- Lies between a painted plastic motor housing and the steel strap that holds it down. It must grip, protect the paint and take up small errors in the strap's shape.
- Datum: the motor's axis, which is level.
- Housing: 80 mm outside diameter. Its feet leave the round surface 41° below level on each side.
- Strap: 42 mm wide, 89 mm inside diameter over the top, running almost straight down from 6° below level.
- At the top of the front strap, an M5 screw passes into the housing. The rear strap has the same hole, but no screw.
- Load: the strap's clamping force, and a torque of 1.1 N m about the axis, shared by two straps.
- Dry hall up to 35 °C. Two needed.

Between an 80 mm housing and an 89 mm strap there is a gap of 4.5 mm. I fill it with natural rubber 5 mm thick, so tightening the strap squeezes it by 0.5 mm. That gives an even grip without denting the plastic. Rubber also has good friction against the torque.

It is a plain strip cut from sheet and laid round the housing, 42 mm wide like the strap, so no edge of steel touches the paint. It covers 250° of the circle and ends 35° below level on each side. That is past the point where the strap leaves the curve, and still short of the housing's feet at 41°.

A 5.5 mm hole at the crown passes the front strap's M5 screw. The rear liner has the hole too, left empty, so that both are alike.

The model, in build123d:

```python
"""Strap liner. A rubber strip over the housing; the crown is toward +Z."""

from build123d import *

MOTOR_D = 80
STRAP_W = 42
CROWN_HOLE = 5.5
LINER_T = 5
LINER_ARC = 250

with BuildPart() as liner:
    with BuildSketch(Plane.XZ):
        with BuildLine():
            CenterArc((0, 0), (MOTOR_D + LINER_T) / 2, 90 - LINER_ARC / 2, LINER_ARC)
        trace(line_width=LINER_T)
    extrude(amount=STRAP_W / 2, both=True)
    with Locations((0, 0, (MOTOR_D + LINER_T) / 2)):
        Hole(CROWN_HOLE / 2, LINER_T)

result = liner.part
```
